The right hand of our toy robot is a hollow claw in two halves. The back of the hand, with fingers and wrist lugs, exists; please design the palm that closes it on the side toward the body. Origin: the middle of the wrist pin; x forward, y toward the body from the seam, z up.

The back half's outline is 26 to 30 mm wide and ends at z = −31. Its 4.6 mm post for a 2.3 mm screw stands at x = 0, z = −21 and ends at y = 1. The forearm's rounded end, 16.8 mm wide with a radius of 6.3, turns between the lugs, whose own radius about the pin is 4.8. The forearm's tab, 9 mm wide and 3.2 mm thick at its tip, reaches 9 mm from the pin, leaning 26° away from the body, and must meet the palm when the hand is 45° out.

A separate PVC thumb has a plain root of 5.9 × 9 mm with 2.2 mm corner radii, centred at (9.3, −13.3) and turned 17°. Children will pull on it. 60,000 a year.

The thumb decides the material: PVC cements firmly to PVC, and its root offers nothing to screw.

A butt joint would peel, so the thumb enters with its whole section, 5.8 mm deep, into a socket with walls of about 1.2 mm. The socket fits the root to 0.03 mm at the floor and widens slightly outward. A 4 mm hole in the floor lets trapped air out as the thumb goes in.

The rest is a shell with 2 mm walls that continues the hand's outline. One tube with a spigot takes the post and hides the screw head in a well on the palm's face.

The palm starts 5.1 mm below the wrist pin. Over a width of 17.2 mm it is cut back to 6.8 mm, which clears the forearm's rounded end but leaves an edge for the tab to meet.

Screw well and socket both lie along the draw, so the mould needs no slides.

The model, in FreeCAD:

```python
"""Right palm."""

import math
import FreeCAD as App
import Part
from FreeCAD import Vector

WALL = 2
MID = WALL / 2
DRAFT = 1
BOSS_DRAFT, BORE_DRAFT = 0.7, 0.6
FAR = 400
CLEARANCE = 2.5
HEAD_BORE = 4.8
TUBE, POST, GRIP, SPIGOT = 7.2, 4.6, 1.6, 0.8
WRIST_R = 6.3
WRIST_HALF = 8.4
LUG_R = 4.8
HAND_ROWS = [(2, -13.2, 13.2, -5.8, 5.8, 3, 0), (9, -14.2, 14.2, -6.8, 7.3, 3, 0), (17, -15, 15, -7, 8, 3, 0), (24, -15, 15, -6.8, 7.6, 3.2, 0), (31, -14.4, 14.4, -6, 6, 3.4, 0)]
PALM_SCREW = [(0, -21, -1)]
THUMB = [(4, -8.8), (-10.5, -8.8, 6), (-15, -22, 12), (-12.6, -34.5, 2.7), (-7, -33.4, 2.7), (-9.2, -23, 4), (-8.2, -17.8, 1.2), (4, -17.8)]
THUMB_AT, THUMB_THICK, THUMB_EDGE, THUMB_SPREAD = (9.3, -13.3), 5.9, 2.2, 17
THUMB_SOCKET = (-7, -1.2)  # mouth and floor: the thumb goes into the palm with its whole section
THUMB_VENT = 4  # through that floor, for the air and the thumb's gate mark

DOWN = Vector(0, -1, 0)


def slope(angle):
    return math.tan(math.radians(angle))


def oblong(u0, u1, v0, v1, y, radius=0):
    """A rectangle across Y at y, with corner arcs if it has a radius."""
    if not radius:
        return Part.makePolygon([Vector(u0, y, v0), Vector(u1, y, v0), Vector(u1, y, v1), Vector(u0, y, v1), Vector(u0, y, v0)])
    centres = [(u1 - radius, v1 - radius), (u0 + radius, v1 - radius), (u0 + radius, v0 + radius), (u1 - radius, v0 + radius)]
    arcs = []
    for k, (u, v) in enumerate(centres):
        angles = [math.radians(90 * k + a) for a in (0, 45, 90)]
        arcs.append([Vector(u + radius * math.cos(a), y, v + radius * math.sin(a)) for a in angles])
    edges = []
    for arc, following in zip(arcs, arcs[1:] + arcs[:1]):
        edges.append(Part.Arc(*arc).toShape())
        edges.append(Part.LineSegment(arc[2], following[0]).toShape())
    return Part.Wire(edges)


def tubes(screws, root):
    """Screw tubes that stand on the wall toward root, each ending in a spigot round its post."""
    out = []
    for u, v, meet in screws:
        height = meet + SPIGOT - root
        out.append(Part.makeCone(TUBE / 2, TUBE / 2 + height * slope(BOSS_DRAFT), height, Vector(u, meet + SPIGOT, v), DOWN))
    return out


def tube_bores(screws, root):
    """Spigot seat, clearance hole and well for the head."""
    out = []
    for u, v, meet in screws:
        seat, well = POST / 2 + 0.1, meet - GRIP
        out.append(Part.makeCone(seat + 0.3, seat, 0.3, Vector(u, meet + SPIGOT, v), DOWN))
        out.append(Part.makeCylinder(seat, SPIGOT - 0.3, Vector(u, meet + SPIGOT - 0.3, v), DOWN))
        out.append(Part.makeCylinder(CLEARANCE / 2, GRIP, Vector(u, meet, v), DOWN))
        out.append(Part.makeCone(HEAD_BORE / 2, HEAD_BORE / 2 + (meet - root) * slope(BOSS_DRAFT), well - root, Vector(u, well, v), DOWN))
    return out


def spline_poles(points, start, end):
    """Poles of the cubic spline through points at whole parameters, with the given end tangents."""
    first, last = points[0] + start * (1 / 3), points[-1] - end * (1 / 3)
    inner = [p * 6 for p in points[1:-1]]
    inner[0] = inner[0] - first * 1.5
    inner[-1] = inner[-1] - last * 1.5
    pivots = [3.5] + [4.0] * (len(inner) - 2) + [3.5]
    for k in range(1, len(inner)):
        inner[k] = inner[k] - inner[k - 1] * (1 / pivots[k - 1])
        pivots[k] -= 1 / pivots[k - 1]
    inner[-1] = inner[-1] * (1 / pivots[-1])
    for k in range(len(inner) - 2, -1, -1):
        inner[k] = (inner[k] - inner[k + 1]) * (1 / pivots[k])
    return [points[0], first, *inner, last, points[-1]]


def section(x, y0, y1, z0, z1, n, mid, lean_in):
    """A full oval at the drop x; n is 2 for an ellipse and 6 for nearly square. Both halves lean in from mid."""
    y, half, edges = (y0 + y1) / 2, (y1 - y0) / 2, []
    for high in (z1 - mid, z0 - mid):
        lean = min(lean_in * abs(high), 0.6 * half)
        turns = [k * math.pi / 400 for k in range(401)]
        rise = [abs(math.sin(t)) ** (2 / n) if 0 < k < 400 else 0 for k, t in enumerate(turns)]
        fine = [Vector(-y - (half - lean * r) * math.copysign(abs(math.cos(t)) ** (2 / n), math.cos(t)), mid + high * r, -x) for t, r in zip(turns, rise)]
        run = [0]
        for a, b in zip(fine, fine[1:]):
            run.append(run[-1] + (b - a).Length)
        points = [fine[0]]
        for k in range(1, 12):
            s = run[-1] * k / 12
            i = sum(r <= s for r in run) - 1
            points.append(fine[i] + (fine[i + 1] - fine[i]) * ((s - run[i]) / (run[i + 1] - run[i])))
        points.append(fine[-1])
        ways = [Vector(lean, way * high, 0).normalize() * (run[-1] / 12) for way in (1, -1)]
        poles = spline_poles(points, *ways)
        if edges:
            poles.reverse()  # the second half runs back to the start
        curve = Part.BSplineCurve()
        curve.buildFromPolesMultsKnots(poles, [4] + [1] * 11 + [4], [float(k) for k in range(13)], False, 3)
        edges.append(curve.toShape())
    return Part.Wire(edges)


def rounded(row, depth):
    """Rows that close an end over depth, flat with an edge of that radius."""
    x, y0, y1, z0, z1, n, mid = row
    out = []
    for f in (0.12, 0.2, 0.3, 0.4, 0.5, 0.6, 0.7, 0.8, 0.87, 0.93, 0.97, 0.99, 1):
        edge = abs(depth) * (1 - f)
        out.append((x + depth * (1 - math.sqrt(1 - f * f)), y0 + edge, y1 - edge, z0 + edge, z1 - edge, n, mid))
    return out


def even(rows, count=24):
    """Rows at even steps, on curves that pass through the given ones."""
    steps = [math.hypot(b[0] - a[0], max(abs(v - u) for u, v in zip(a[1:5], b[1:5]))) for a, b in zip(rows, rows[1:])]
    rates = [[(v - u) / h for u, v in zip(a, b)] for a, b, h in zip(rows, rows[1:], steps)]
    slopes = [rates[0], *([2 * p * q / (p + q) if p * q > 0 else 0 for p, q in zip(a, b)] for a, b in zip(rates, rates[1:])), rates[-1]]
    out = []
    for i in range(count):
        s, k = i * sum(steps) / (count - 1), 0
        while k < len(steps) - 1 and s > steps[k]:
            s, k = s - steps[k], k + 1
        t, h = s / steps[k], steps[k]
        out.append([(1 + 2 * t) * (1 - t) ** 2 * a + t * (1 - t) ** 2 * h * p + t * t * (3 - 2 * t) * b + t * t * (t - 1) * h * q
                    for a, b, p, q in zip(rows[k], rows[k + 1], slopes[k], slopes[k + 1])])
    return out


def sculpt(rows, t, start, end):
    """A smooth limb that hangs down from its pivot, through rows (drop, front, back, inner, outer, fullness, seam); t under its skin."""
    rows = [(r[0], r[1] + t, r[2] - t, r[3] + t, r[4] - t, *r[5:]) for r in rows]
    for way, depth in ((1, start), (-1, end)):
        first, *rest = rows[::way]
        rows = (rounded((first[0] + way * t, *first[1:]), way * max(depth - t, 1)) + rest)[::way]
    rows = even(rows)
    near = [(rows[max(k - 1, 0)], rows[min(k + 1, len(rows) - 1)]) for k in range(len(rows))]
    steep = [min(math.hypot(1, abs(b[1] - a[1]) / (b[0] - a[0])), 4) for a, b in near]
    return Part.makeLoft([section(*r, slope(1.5) * s) for r, s in zip(rows, steep)], True, False, False, 8)


def hand_skin(t=0):
    return sculpt(HAND_ROWS, t, 3, 3.6)


def wrist_gap():
    levels = []
    for y in (0, -15):
        grow = abs(y) * slope(DRAFT)
        levels.append(oblong(-WRIST_HALF - 0.2 - grow, WRIST_HALF + 0.2 + grow, -WRIST_R - 0.5 - grow, 10 + grow, y))
    return Part.makeLoft(levels, True, True)


THUMB_PLACE = (App.Placement(Vector(THUMB_AT[0], 0, THUMB_AT[1]), App.Rotation(Vector(0, 1, 0), -THUMB_SPREAD))
               * App.Placement(Vector(0, 0, -THUMB_AT[1]), App.Rotation()))


def thumb_root(grow, y0, y1, draft):
    """The section of the thumb where it enters the palm, grown all round and widening toward y1 by its draft."""
    levels = []
    for y in (y0, y1):
        g = grow + abs(y - y0) * slope(draft)
        levels.append(oblong(-THUMB_THICK / 2 - g, THUMB_THICK / 2 + g, THUMB[-1][1] - g, THUMB[0][1] + g, y, THUMB_EDGE + g))
    root = Part.makeLoft(levels, True, True)
    root.Placement = THUMB_PLACE
    return root


def make_left_palm():
    mouth, floor = THUMB_SOCKET
    part = hand_skin().fuse(thumb_root(1.3, mouth, -2.5, DRAFT))
    part = part.cut(hand_skin(WALL))
    part = part.common(Part.makeBox(2 * FAR, FAR, 2 * FAR, Vector(-FAR, -FAR, -FAR)))

    room = hand_skin(MID)
    features = tubes(PALM_SCREW, -10) + [thumb_root(1.2, -0.1, -10, BOSS_DRAFT)]
    part = part.fuse([solid for feature in features for solid in feature.common(room).Solids]).removeSplitter()

    vent = Part.makeCylinder(THUMB_VENT / 2, 2 - floor, Vector(THUMB_AT[0], floor - 1, THUMB_AT[1]), Vector(0, 1, 0))
    for bore in tube_bores(PALM_SCREW, -10) + [thumb_root(0.03, floor, -10, BORE_DRAFT), vent]:
        part = part.cut(bore)

    part = part.cut(wrist_gap())
    part = part.cut(Part.makeBox(2 * FAR, 2 * FAR, 10 + LUG_R + 0.3, Vector(-FAR, -FAR, -LUG_R - 0.3)))
    return part.removeSplitter()


piece = make_left_palm()

result = piece.mirror(Vector(0, 0, 0), Vector(0, 1, 0))
Part.show(result)
```
